- Three of these keep a lifted bag or film 0.8 mm below the flat aluminium rim of an air gripper, and stop it sliding.
- Datum: the rim's face, on the gripper's axis. The face is flat from 15.6 to 19.7 mm radius.
- Each pad has a blind hole at 18.25 mm radius: 1.5 mm diameter, 2 mm deep, mouth chamfered to 2.1 mm.
- Air rushes out between rim and sheet, so the pad should block little of the gap.
- Load: up to 2.2 N of pressing on each, with sideways drag from the sheet.
- It must not mark print or film. Dry air, paper dust, 0 to 60 °C.
- 6,000 a year.

Grip without marks calls for rubber; I take nitrile, compression moulded in one piece. The head is 2.5 mm across and 0.8 mm high, the gap asked for. Three of them block 7.5 mm of a 115 mm circle. The sole's edge is rounded by 0.3 mm so that it doesn't print a line on the film.

Glue on so small a face shouldn't carry the drag alone, so a spigot 1.4 mm in diameter and 1.2 mm long drops into the hole. Even if the drag equals the full 2.2 N, its 1.5 mm² sees 1.4 MPa. It is 0.1 mm smaller than the hole: it goes in without force, and trapped air leaves by the play. It also stops 0.8 mm short of the floor, so the head seats first and spare glue has room. At its root the spigot flares by 0.3 mm to fill the hole's chamfer.

The model, in build123d:

```python
"""Small pad, on its own axis: z = 0 is the sole, the rim's face is at z = 0.8, and the spigot points up into the hole."""

from collections import namedtuple
from build123d import *

Thread = namedtuple("Thread", "name d pitch drill angle")
M5 = Thread("M5", 5, 0.8, 4.2, 60)  # ISO 261
PAD_H = 0.8  # the exit gap between rim and workpiece
PAD_EDGE = 0.3
SPIGOT_L = 1.2  # locates the pad, and takes the workpiece's drag
SPIGOT_PLAY = 0.1  # on the diameter: the glue line, by which the hole's air also leaves
SPIGOT_CHAMFER = 0.2
PAD_HOLE_CHAMFER = 0.3
Version = namedtuple("Version", "edge inlet inlet_mouth_d mount_mouth_d pad_d pad_circle pad_angle "
                                "inlet_free pad_hole_d boss_z hub_h neck_d neck_l bore_d")
SILVER = Version(
    edge=0.3, inlet=M5, inlet_mouth_d=6.3, mount_mouth_d=4.7, pad_d=2.5, pad_circle=36.5, pad_angle=62,
    inlet_free=5.8, pad_hole_d=1.5, boss_z=5.1, hub_h=4.4, neck_d=4, neck_l=1.1, bore_d=2.4,
)


def corners(sketch, *points):
    """The sketch's vertices at these points."""
    return [sketch.vertices().sort_by_distance(point)[0] for point in points]


version = SILVER

spigot_r, end_z = (version.pad_hole_d - SPIGOT_PLAY) / 2, PAD_H + SPIGOT_L
sole_edge, root, tip = (version.pad_d / 2, 0), (spigot_r, PAD_H), (spigot_r, end_z)
with BuildPart() as part:
    with BuildSketch(Plane.XZ) as section:
        Polygon((0, 0), sole_edge, (version.pad_d / 2, PAD_H), root, tip, (0, end_z), align=None)
        fillet(corners(section, sole_edge), PAD_EDGE)
        chamfer(corners(section, root), PAD_HOLE_CHAMFER)
        chamfer(corners(section, tip), SPIGOT_CHAMFER)
    revolve(axis=Axis.Z)

result = part.part
```
